A gearbox stands on a sliding plate, and its pinion must be pulled into mesh with a rack and held there against 3.5 kN that pushes it away. Your part is the fixed anchor on the rack's side. It sits in the same flat seat as the plate, which is 220 mm wide and runs on for 48 mm past the plate's edge.

Measure from the middle of that edge. The seat has two M12 threads, 19 mm out and ±30 mm along. The plate's edge has two M8 threads, ±60 mm along and 10 mm above the seat. The plate slides up to 2.75 mm either way, and the gearbox's flange overhangs its edge by 1 mm. 200 a year.

The job is to hold two pulling screws still, and a length of bar does that. I saw it from bright S235 bar, 30 x 25 mm, whose faces are flat enough to bolt down as they are. Only drilling in a jig is left, and zinc against rust.

Centred on the M12 threads, the 30 mm width leaves 4 mm to the plate, so at the end of its 2.75 mm movement the flange still clears by 0.25 mm. The length is 150 mm.

Each M8 pulls 1.75 kN, 30 mm outside the nearest M12. That bends the block with 52 N m. At the section through the 13.5 mm hole the modulus is 3,400 mm³, so the stress is 15 MPa.

The 9 mm holes for the M8 screws lie 10 mm up, in line with the plate's threads. The low pull hardly tips the block. With the M12s at ±30 and the M8s at ±60, the drillings don't cross.

The part in FreeCAD (millimetres):

```python
"""Draw block. Its two screws draw the pinion into mesh, and take the force that parts the teeth.
The origin lies on the seat, midway between the M12 threads and 19 mm out from the plate's edge; x runs along that edge, z up."""

import FreeCAD as App
import Part
from FreeCAD import Vector

CLEAR = {3: 3.4, 4: 4.5, 5: 5.5, 6: 6.6, 8: 9, 10: 11, 12: 13.5, 16: 18}
DRAW_BLOCK = (150, 30, 25)
DRAW_Z = 10
DRAW_SCREWS = [(-60, 0), (60, 0)]
DRAW_BLOCK_SCREWS = [(-30, 0), (30, 0)]

length, w, h = DRAW_BLOCK

block = Part.makeBox(length, w, h, Vector(-length / 2, -w / 2, 0))

tools = [Part.makeCylinder(CLEAR[12] / 2, h + 2, Vector(x, y, -1)) for x, y in DRAW_BLOCK_SCREWS]
tools += [Part.makeCylinder(CLEAR[8] / 2, w + 2, Vector(x, -w / 2 - 1, DRAW_Z - y), Vector(0, 1, 0)) for x, y in DRAW_SCREWS]

result = block.cut(tools)
Part.show(result)
```
